This casing carries the gearmotor and fingers of a small robot claw. Datum: centre of the motor's front plate; z up its shaft, x across, y rearward.

- Motor, below: gearbox 12 × 10 mm, 9 long; then a 12 mm can, flats 10 apart, 15 long, wires below.
- Worm, above: hub 10.4 across, thread 18 from about z 3.
- Pivots: x ±20, z 13, along y. Hexagonal shafts, 5 across flats, 15.6 long, enter from the front, removable.
- Fingers: 9.4 wide, 13.6 tooth radius, inserted from the sides. Rear lug, 3 high, at radii 5.6 to 8.6: stop its leading edge 10° inward of straight down; it trails up to 78° outward.
- Arm's clamp: takes 15 mm round, flats 13 apart, 12 deep; 12.5 mm floor hole.
- Loads: 23 N outward and 32 N down at a pivot; 61 N pulling the motor up.
- At most 20 mm deep in y. Indoors. 50 a year.

Fifty a year doesn't pay for a mould, so I print it solid in PETG, standing on its stem. The motor drops in from above. Its pocket is 12.2 × 10.2 mm, and 1.4 mm walls give the clamp's 15 and 13 mm. The gearbox's corners seat where the pocket turns round for the can. Friction won't hold 61 N for good, so a ring groove round the can, fed through a 2 mm port, takes epoxy.

Two pairs of cheeks, 3.3 mm thick and 10 apart, carry the pivots. The load bends their arms across the layers, so the roots are about 6 mm wide, the crotch has a 4 mm radius, and a web joins each pair. The arms rise at about 45° and print without supports.

The shaft seats are hexagons of 5.2 mm. Each ends on a 1 mm lip at the rear, with a smaller hole for a punch. The shafts are loose in them, so one drop of cyanoacrylate in the chamfer round the head keeps each from sliding out at the front, and the punch breaks it free. A notch under each rear boss takes the finger's lug, and its end face is the stop.

The model, in FreeCAD:

```python
"""Motor casing."""

import FreeCAD as App
import Part
from FreeCAD import Vector
from math import acos, atan2, cos, degrees, hypot, radians, sin, sqrt, tan

MOTOR_W, MOTOR_T = 12, 10
GEARBOX_L = 9
PLATE_R = 1
DECK_Z = 30  # top of the casing's head, level with the motor's front plate
PIVOT_X, PIVOT_Z = 20, 43
TIP_R = 13.6
BED_CHAMFER = 0.3  # on the feet of casing and worm, which stand on the printer's bed
NOTCH_AT, NOTCH_SPAN = 260, 78  # the stop face points at the pivot; degrees from +x
NOTCH_ROOF, NOTCH_SLOPE = 4.3, 35  # so far from the pivot, and steep enough to print
HEX_AF, HEX_PLAY = 5, 0.2
STOP_T, STOP_AF = 1, 3.6  # a lip in the rear cheek that the shaft stops on; a punch through it drives the shaft out
LEAD_IN, SEAT_MOUTH = 0.3, 0.5  # chamfers on seats and shaft ends, and round the shaft's head
POCKET_PLAY, WALL = 0.2, 1.4
POCKET_W, POCKET_T = MOTOR_W + POCKET_PLAY, MOTOR_T + POCKET_PLAY
STEM_D, STEM_T = POCKET_W + 2 * WALL, POCKET_T + 2 * WALL
STEM_Z, COLLAR_Z, FLARE_Z, HEAD_Z = 7, 19.4, 22.8, 25.4
COLLAR_R = 3
HEAD_W, HEAD_T, HEAD_R, FLARE_R = 22.4, 16.6, 4, 3
FORK_GAP = 10
BOSS_R = 5
ARM_TOP, ARM_FOOT, CROTCH_R = (6, DECK_Z), (9.3, HEAD_Z), 4  # where the upper and the lower edge of an arm begin
ARM_SOLE = (5.5, FLARE_Z)  # under its foot the arm runs into the collar
WEB_TOP, WEB_R = (9.3, DECK_Z + 2.2), 1  # a web ties each pair of arms; from this corner it falls at 45 degrees under the teeth
GLUE_Z, GLUE_W, GLUE_DEPTH, PORT_D = STEM_Z + 5, 2, 0.4, 2  # a ring groove round the can, fed through a port in the stem's rear flat
EDGE_R = 0.5


def polar(radius, angle, centre=(0, 0)):
    return centre[0] + radius * cos(radians(angle)), centre[1] + radius * sin(radians(angle))


def outline(*pieces):
    """A closed wire of corners (one point) and arcs (three points), joined by straight lines."""
    edges = []
    for piece, following in zip(pieces, pieces[1:] + pieces[:1]):
        if len(piece) == 3:
            edges.append(Part.Arc(*piece).toShape())
        edges.append(Part.makeLine(piece[-1], following[0]))
    return Part.Wire(edges)


def rounded(before, corner, after, radius):
    """Three points of the arc that rounds a corner."""
    back, ahead = (before - corner).normalize(), (after - corner).normalize()
    half = back.getAngle(ahead) / 2
    trim = radius / tan(half)
    middle = corner + (back + ahead).normalize() * (radius / sin(half) - radius)
    return corner + back * trim, middle, corner + ahead * trim


def rounded_rectangle(width, depth, radius, z):
    x, y = width / 2 - radius, depth / 2 - radius
    corners = ((x, y), 0), ((-x, y), 90), ((-x, -y), 180), ((x, -y), 270)
    return outline(*[[Vector(*polar(radius, start + turn, centre), z) for turn in (0, 45, 90)] for centre, start in corners])


def flatted(diameter, across, z):
    """A circle with two flats, as on the motor's can."""
    r, y = diameter / 2, across / 2
    x = sqrt(r ** 2 - y ** 2)
    return outline(
        (Vector(x, -y, z), Vector(r, 0, z), Vector(x, y, z)),
        (Vector(-x, y, z), Vector(-r, 0, z), Vector(-x, -y, z)),
    )


def hexagon(across_flats, centre, y):
    """Corners up and down."""
    corners = [polar(across_flats / 2 / cos(radians(30)), angle, centre) for angle in range(30, 390, 60)]
    points = [Vector(x, y, z) for x, z in corners]
    return Part.makePolygon(points + points[:1])


def prism(wire, direction):
    return Part.Face(wire).extrude(direction)


def notch():
    """The notch under the right rear arm, about its pivot."""
    roof = lambda angle: polar(NOTCH_ROOF / sin(radians(NOTCH_SLOPE - angle)), angle)
    start, end = NOTCH_AT, NOTCH_AT + NOTCH_SPAN
    points = [Vector(x, 0, z) for x, z in (roof(start), polar(TIP_R, start), polar(TIP_R, end), roof(end))]
    return Part.makePolygon(points + points[:1])


def tangent_point(point, side):
    """Where a line from this point touches the right pivot boss; side 1 is above it."""
    dx, dz = point[0] - PIVOT_X, point[1] - PIVOT_Z
    return polar(BOSS_R, degrees(atan2(dz, dx) - side * acos(BOSS_R / hypot(dx, dz))), (PIVOT_X, PIVOT_Z))


def yoke():
    """The Y: two arms that rise from the collar to the pivot bosses, each forked down to its web."""
    reach, top = PIVOT_X + 2 * BOSS_R, PIVOT_Z + 2 * BOSS_R
    web_foot = WEB_TOP[1] - (reach - WEB_TOP[0])
    corners = (-reach, web_foot), (-WEB_TOP[0], WEB_TOP[1]), WEB_TOP, (reach, web_foot), (reach, top), (-reach, top)
    points = [Vector(x, -FORK_GAP / 2, z) for x, z in corners]
    fork = prism(Part.makePolygon(points + points[:1]), Vector(0, FORK_GAP, 0))
    fork = fork.makeFillet(WEB_R, [e for e in fork.Edges if e.BoundBox.YLength < 0.1 and e.CenterOfMass.z < WEB_TOP[1] + 1])

    at = lambda point: Vector(point[0], -HEAD_T, point[1])
    upper, lower = at(tangent_point(ARM_TOP, 1)), at(tangent_point(ARM_FOOT, -1))
    right = [
        rounded(at((0, ARM_TOP[1])), at(ARM_TOP), upper, CROTCH_R),
        (upper, at(polar(BOSS_R, 45, (PIVOT_X, PIVOT_Z))), lower),
        rounded(lower, at(ARM_FOOT), at(ARM_SOLE), FLARE_R),
        (at(ARM_SOLE),),
    ]
    left = [[Vector(-p.x, p.y, p.z) for p in reversed(piece)] for piece in reversed(right)]
    arms = prism(outline(*right, *left), Vector(0, 2 * HEAD_T, 0))
    # Front and back follow the head's flare
    sole, hip, tip = Vector(-reach, STEM_T / 2, FLARE_Z), Vector(-reach, HEAD_T / 2, HEAD_Z), Vector(-reach, HEAD_T / 2, top)
    rear = [(sole,), rounded(sole, hip, tip, FLARE_R), (tip,)]
    front = [[Vector(p.x, -p.y, p.z) for p in reversed(piece)] for piece in reversed(rear)]
    arms = arms.common(prism(outline(*rear, *front), Vector(2 * reach, 0, 0))).removeSplitter()
    rims = [e for e in arms.Edges if abs(e.CenterOfMass.y) > STEM_T / 2 + 0.1]
    arms = arms.makeFillet(EDGE_R, [e for e in rims if e.CenterOfMass.z > DECK_Z - 0.1 or abs(e.CenterOfMass.x) > 1])
    arms = arms.cut(fork)
    # Notches of the opening stops, through the rear arms
    stop = prism(notch(), Vector(0, HEAD_T, 0))
    mirrored = stop.mirror(Vector(0, 0, 0), Vector(1, 0, 0))
    arms = arms.cut(stop.translated(Vector(PIVOT_X, 0, PIVOT_Z)))
    arms = arms.cut(mirrored.translated(Vector(-PIVOT_X, 0, PIVOT_Z)))
    return arms.removeSplitter()


arms = yoke()
pivots = (-PIVOT_X, PIVOT_Z), (PIVOT_X, PIVOT_Z)
hole_af = HEX_AF + HEX_PLAY

# Collar round the gearbox; its corners slope back into the stem
collar = prism(rounded_rectangle(STEM_D, STEM_T, COLLAR_R, COLLAR_Z), Vector(0, 0, FLARE_Z - COLLAR_Z))
collar = collar.common(Part.makeCone(STEM_D / 2 - 0.1, STEM_D / 2 + FLARE_Z - COLLAR_Z, FLARE_Z - COLLAR_Z, Vector(0, 0, COLLAR_Z)))

# Stem: it slides into the host robot's clamp and seats on the rim of its foot; the motor's tail and leads pass through a 12.5 hole there
stem = prism(flatted(STEM_D, STEM_T, STEM_Z), Vector(0, 0, FLARE_Z - STEM_Z))
stem = stem.makeChamfer(BED_CHAMFER, [e for e in stem.Edges if e.CenterOfMass.z < STEM_Z + 0.1])
casing = collar.fuse(stem).removeSplitter()

# Flare and head, which stand out between the arms' rounded edges
head_foot = rounded_rectangle(HEAD_W, HEAD_T - 2 * EDGE_R, HEAD_R, HEAD_Z)
flare = Part.makeLoft([rounded_rectangle(STEM_D, STEM_T, COLLAR_R, FLARE_Z), head_foot], True, True)
head = flare.fuse(prism(head_foot, Vector(0, 0, DECK_Z - 2 * EDGE_R - HEAD_Z))).removeSplitter()
head = head.makeFillet(FLARE_R, [e for e in head.Edges if abs(e.CenterOfMass.z - HEAD_Z) < 0.1])
casing = casing.fuse(head).removeSplitter()
casing = casing.fuse(arms).removeSplitter()

# Pocket for the N20, 12 x 10: the gearbox seats on its corners, and the can's bore is open below for tags and leads
pocket = rounded_rectangle(POCKET_W, POCKET_T, PLATE_R, DECK_Z - GEARBOX_L)
casing = casing.cut(prism(pocket, Vector(0, 0, WEB_TOP[1] - DECK_Z + GEARBOX_L)))
height = WEB_TOP[1] - DECK_Z
spread = height * tan(radians(20))
casing = casing.cut(Part.makeLoft([
    rounded_rectangle(POCKET_W, POCKET_T, PLATE_R, DECK_Z - LEAD_IN),
    rounded_rectangle(POCKET_W + 2 * spread, POCKET_T + 2 * spread, PLATE_R + spread, DECK_Z - LEAD_IN + height),
], True, True))
casing = casing.cut(prism(flatted(POCKET_W, POCKET_T, STEM_Z), Vector(0, 0, DECK_Z - STEM_Z)))

# Glue groove and its port, twice as far from the open gearbox as from the foot
sections = []
for height, depth in (-GLUE_W / 2 - GLUE_DEPTH, 0), (-GLUE_W / 2, GLUE_DEPTH), (GLUE_W / 2, GLUE_DEPTH), (GLUE_W / 2 + GLUE_DEPTH, 0):
    sections.append(flatted(POCKET_W + 2 * depth, POCKET_T + 2 * depth, GLUE_Z + height))
casing = casing.cut(Part.makeLoft(sections, True, True))
casing = casing.cut(Part.makeCylinder(PORT_D / 2, STEM_T, Vector(0, 0, GLUE_Z), Vector(0, 1, 0)))

# Hexagonal seats of the pivot shafts, each with a lead-in
for pivot in pivots:
    casing = casing.cut(prism(hexagon(hole_af, pivot, -HEAD_T / 2), Vector(0, HEAD_T - STOP_T, 0)))
    casing = casing.cut(prism(hexagon(STOP_AF, pivot, 0), Vector(0, HEAD_T / 2, 0)))
    for mouth, width in (-HEAD_T / 2, SEAT_MOUTH), (FORK_GAP / 2, LEAD_IN):
        casing = casing.cut(Part.makeLoft([
            hexagon(hole_af, pivot, mouth + width),
            hexagon(hole_af + 2 * width, pivot, mouth),
        ], True, True))

result = casing.removeSplitter()
Part.show(result)
```
